This piece joins a drone's landing leg to the deck above. Datum: the skid's axis at the leg's foot; x outward, y to the tail, z up.

- Leg: box section, 32 (x) by 30 mm outside, 29 by 27 inside. It rises from the datum, leaning 14° inward, and ends 388 mm up its axis.
- M3 bolts along y hold it, at these distances up the leg and outward of its axis: 381 and 3.5; 316 and -11; 251 and -11.
- The same bolts pass two frame plates, whose inner faces are at y = ±17.5. Their top edges can be cut to suit.
- Deck: level underside at z = 385, M4 bolts at x = -121 and -99, y = ±29.
- Worst landing: 180 N upward at the skid, 265 mm fore or aft of the leg.
- Outdoors; 100 a year.

A sleeve that leans 14° and a level flange are awkward to machine and too few to mould, so they are sintered in PA12 as one piece.

The sleeve holds the top 145 mm of the leg with 0.2 mm of play a side. It fills the 35 mm between the frame plates, which leaves walls of 2.3 mm beside the leg; the plates back them up. A 16 mm plug inside the leg's end keeps the top bolt from crushing the section. The outer back is thicker, with shallow sunk panels.

The flange is 7 mm thick and 69 mm wide, so it spreads over the plates to reach the deck's bolts. The landing moment is 180 × 0.265 = 48 N m, or 820 N on one pair of bolts 58 mm from the other. The flange overhangs the body by 11.5 mm there and sees about 26 MPa, even if this bracket takes it all. That is roughly half of the nylon's strength.

The part in OpenSCAD (millimetres):

```openscad
/* Leg bracket. A sleeve for the leg between the frame plates, with a ribbed back, and a flange to the deck.
The origin is the brief's datum, but z runs up the leg's axis, 14 degrees off upright. DECK_Z and the x of the flange and of its bolts
are counted from the drone's middle at ground level, 235 inward of the datum and 15 below it. */

$fn = 96;

CLEAR_M3 = 3.4;
CLEAR_M4 = 4.5;
DECK_Z = 400;
TRACK = 470;
SKID_Z = 15;
SPLAY = 14;
LEG = [32, 30];
LEG_WALL = 1.5;
LEG_TOP = 388;
LEG_BOLTS = [[3.5, 381], [-11, 316], [-11, 251]];
BRACKET_FOOT = 243;
BRACKET_GAP = 35;
BRACKET_FLANGE = [107, 152, 34.5];
BRACKET_FLANGE_T = 7;
BRACKET_BOLTS = [for (x = [114, 136], y = [-29, 29]) [x, y]];
BACK_ROUND = 1.5;
eps = 0.25;

BAY_TOP = DECK_Z - BRACKET_FLANGE_T;
LEG_PLUG = [LEG[0] - 2 * LEG_WALL - 0.4, LEG[1] - 2 * LEG_WALL - 0.4];

x0 = BRACKET_FLANGE[0];
x1 = BRACKET_FLANGE[1];
half_w = BRACKET_FLANGE[2];

// runs past the sleeve's front at x = -19, which is trimmed square
back = [[-25, BRACKET_FOOT], [31, BRACKET_FOOT], [31, 251], [27, 253], [27, 343],
        [30.5, 344], [30.5, 383], [16, 383], [16, 402], [-25, 402]];

function across(width) = [-width / 2, width / 2];

// A box between three pairs of limits.
module block(x, y, z) {
    translate([min(x), min(y), min(z)])
        cube([abs(x[1] - x[0]), abs(y[1] - y[0]), abs(z[1] - z[0])]);
}

// The underside of the deck flange, with x counted from the drone's middle.
module level() {
    rotate([0, SPLAY, 0])
        translate([-TRACK / 2, 0, BAY_TOP - SKID_Z])
            children();
}

module back_profile() {
    intersection() {
        offset(r = BACK_ROUND) offset(delta = -BACK_ROUND) polygon(back);
        translate([-19, BRACKET_FOOT - 1]) square([60, 170]);
    }
}

module sleeve() {
    difference() {
        rotate([90, 0, 0])
            linear_extrude(BRACKET_GAP, center = true)
                back_profile();
        // the sleeve's top runs a little way into the flange
        level() {
            block([0, 200], across(2 * half_w), [eps, 30]);
            block([x1, 200], across(2 * half_w), [0, 30]);
        }
    }
}

module flange() {
    level() {
        block([x0, x1], across(2 * half_w), [0, BRACKET_FLANGE_T]);
        block([x0, x1 - 12], across(BRACKET_GAP), [-14, eps]);
    }
}

module plug(top) {
    block(across(LEG_PLUG[0]), across(LEG_PLUG[1]), [LEG_TOP - 16, top]);
}

difference() {
    union() {
        sleeve();
        flange();
        plug(LEG_TOP);
    }

    level()
        for (p = BRACKET_BOLTS)
            translate([p[0], p[1], -eps])
                cylinder(d = CLEAR_M4, h = BRACKET_FLANGE_T + 2 * eps);

    difference() {
        block(across(LEG[0] + 0.4), across(LEG[1] + 0.4), [BRACKET_FOOT - eps, LEG_TOP]);
        plug(LEG_TOP + eps);  // fills the leg under its top bolt
    }

    for (side = [1, -1])  // sunk panels leave ribs along the back
        for (z = [[256, 340], [347, 380]])
            block([20, 25], [side * (BRACKET_GAP / 2 - 1.5), side * (BRACKET_GAP / 2 + eps)], z);

    rotate([90, 0, 0])
        for (p = LEG_BOLTS)
            translate(p)
                cylinder(d = CLEAR_M3, h = BRACKET_GAP + 2 * eps, center = true);
}
```
